Thin leads run in an open channel along the front of a gimbal's bar. They need a lid, so that fingers and twigs don't catch them.

Measure from the motor's axis, y along the bar. The bar's front face is flat and 26 mm high, from a rounded end at y -30 to y 46. From y 18 on, its top 8 mm are the tongue of the next link, which lies flush and curves forward from y 44.5. A pocket 4 mm deep spans y -10.5 to 15 and z -10 to 10.5. From it a channel 6 mm high, centred on z -7, runs to the bar's end. M2 threads stand at y -22, z 0 and at y 28, z 0.5. In the pocket four M2.5 screws hold the motor, at y ±7, z ±7. They take a 1.5 mm hexagon key and are retightened in service, without disturbing the leads.

There is no load but a careless hand. Every gram here has to be balanced. 60 a year, outdoors.

Since the lid carries nothing, I make it as thin as a routed sheet can sensibly be: 1 mm phenolic laminate. It doesn't conduct if a lead chafes, and it weighs about half as much as aluminium.

It is 24 mm high on the 26 mm face and follows the rounded end, so it sits 1 mm inside the bar's edge and nothing catches on it. It runs from y -29 to 44. That covers the whole pocket and the channel, stops just short of the link's curve and leaves a gap of only 2 mm. A lid that ended just past the second M2 screw, at y 31.8, would save about 0.4 g, but it would leave the last 14 mm of the channel open, where a finger or a twig can still catch the leads.

Two 2.4 mm holes take the M2 screws. Four more of the same size lie over the motor's screws. A 1.5 mm key is 1.7 mm over its corners, so it passes, while the leads stay covered. One hole size also means one cutter for all six.

The part in build123d (millimetres):

```python
"""Roll cover. The four middle holes let a key reach the rotor's screws.

Origin: the motor's axis. x here is the brief's y, along the bar; y here is its z.
"""

import math
from build123d import *

M2, M25, M3, M4 = 2, 2.5, 3, 4
CLEAR = {M2: 2.4, M25: 2.9, M3: 3.4, M4: 4.5}
GIMBAL_HOLES = 14
BAR_T = 8
ROLL_BAR_TIP = -30
ELBOW_Y = 48
MITRE = BAR_T / 2 * math.tan(math.radians(22.5))
DEEP_R = 4.5  # of the link's curve
COVER_T = 1
COVER_H = 24
ROLL_COVER_HOLES = [(-22, 0), (28, 0.5)]
QUARTERS = [(1, 1), (-1, 1), (-1, -1), (1, -1)]


def four(x, y):
    """A point in all four quarters."""
    return [(sx * x, sy * y) for sx, sy in QUARTERS]


def around(centre, pattern):
    """The corners of a rectangular hole pattern."""
    return [(centre[0] + x, centre[1] + y) for x, y in four(pattern[0] / 2, pattern[1] / 2)]


GIMBAL_SCREWS = around((0, 0), (GIMBAL_HOLES, GIMBAL_HOLES))


def rounded(corners, radius=None):
    """A polygon with a radius at each corner: (x, y, radius), or (x, y) and one radius for all."""
    with BuildSketch(mode=Mode.PRIVATE) as sketch:
        points = [c[:2] for c in corners]
        clockwise = sum(a[0] * b[1] - b[0] * a[1] for a, b in zip(points, points[1:] + points[:1])) < 0
        Polygon(*(points[::-1] if clockwise else points), align=None)
        for corner in corners:
            if r := corner[2] if len(corner) > 2 else radius:
                fillet(sketch.vertices().sort_by_distance((*corner[:2], 0))[0], r)
    return sketch.sketch


def discs(points, d):
    """Circles of one diameter, for a pattern of holes or bosses."""
    with BuildSketch(mode=Mode.PRIVATE) as sketch:
        with Locations(*points):
            Circle(d / 2)
    return sketch.sketch


end, half = ELBOW_Y - MITRE - DEEP_R * math.tan(math.radians(22.5)) - 0.5, COVER_H / 2  # ends just short of the link's curve
with BuildPart() as cover:
    with BuildSketch():
        add(rounded([(ROLL_BAR_TIP + 1, -half, half - 1), (end, -half, 1), (end, half, 1), (ROLL_BAR_TIP + 1, half, half - 1)]))
        add(discs(ROLL_COVER_HOLES + GIMBAL_SCREWS, CLEAR[M2]), mode=Mode.SUBTRACT)
    extrude(amount=COVER_T)

result = cover.part
```
